- A sheet-metal gripper finger must turn without rocking. This part is fixed to the finger and turns in a steel post.
- Datum: the post's top face, z = 0.
- Post: bore 4.5 mm, 8 mm long, top face 8 mm across. Greased once, at assembly.
- Finger: 1.5 mm aluminium with a 4.5 mm hole. Its underside must lie at z 0.8.
- An M3 × 6 screw from above, with 1.2 mm of washers under its head, clamps the finger on this part.
- Below the post, an E-clip DIN 6799 for a 3.2 mm groove keeps the part in. Free room ends at z −11.
- Motion: 35° back and forth. Rocking under 0.5°.
- Load: 10 N sideways on the finger, 40 mm below the datum.
- 1,000 a year.

Rocking depends on play over length, so the journal uses the post's whole 8 mm. At 4.46 mm in a 4.5 mm bore it rocks 0.04 / 8, about 0.3°.

Brass C360 runs well on greased steel and turns cleanly from bar.

- The flange, 8 mm wide and 0.8 mm thick, sets the finger's height and takes the screw's clamping force.
- The spigot above it is 4.53 mm, a light press in the finger's hole. It is 1.4 mm high, 0.1 less than the sheet, so the washer clamps the finger and not the spigot.
- The M3 thread is 6 mm deep; the screw uses 6 − 1.2 − 0.1 = 4.7 mm of it.
- The clip's groove starts 8.1 mm down and is 0.65 mm wide. With a clip 0.6 mm thick this leaves 0.15 mm of end play, and 0.8 mm of metal follows the groove.

The knock bends the journal with 400 N mm. Round the thread its section is 6.9 mm³, so the stress is 58 MPa, which brass bears.

The model, in build123d:

```python
"""Pivot bush. Its thrust face is z = 0: the journal hangs below, and the finger sits on the flange."""

from build123d import *

LEAD_IN = 0.3
M3 = 3
POST_L = 8
PIVOT_D, PIVOT_PLAY, END_PLAY = 4.5, 0.04, 0.1  # the finger rocks 0.3 degrees
FLANGE_D = 8
BUSH_FLANGE_T = 0.8  # it bears the pivot screw's clamping force
SPIGOT_L, SPIGOT_GRIP = 1.4, 0.03  # the bush in the finger
BUSH_TAP, BUSH_DRILL_D, BUSH_DRILL = 6, 2.5, 7.5
GROOVE_D, GROOVE_W, BUSH_TAIL = 3.2, 0.65, 0.8  # for an E-clip DIN 6799
JOURNAL_L = POST_L + END_PLAY + GROOVE_W + BUSH_TAIL
UP = (Align.CENTER, Align.CENTER, Align.MIN)
DOWN = (Align.CENTER, Align.CENTER, Align.MAX)

with BuildPart() as bush:
    Cylinder(FLANGE_D / 2, BUSH_FLANGE_T, align=UP)
    Cylinder((PIVOT_D + SPIGOT_GRIP) / 2, BUSH_FLANGE_T + SPIGOT_L, align=UP)
    Cylinder((PIVOT_D - PIVOT_PLAY) / 2, JOURNAL_L, align=DOWN)
    ends = bush.edges().group_by(Axis.Z)
    chamfer(ends[0] + ends[-1], LEAD_IN)
    with BuildSketch(Plane.XY.offset(-POST_L - END_PLAY)):
        Circle(PIVOT_D / 2)
        Circle(GROOVE_D / 2, mode=Mode.SUBTRACT)
    extrude(amount=-GROOVE_W, mode=Mode.SUBTRACT)
    with Locations((0, 0, BUSH_FLANGE_T + SPIGOT_L)):
        Hole(M3 / 2, BUSH_TAP)
        Hole(BUSH_DRILL_D / 2, BUSH_DRILL)

result = bush.part
```
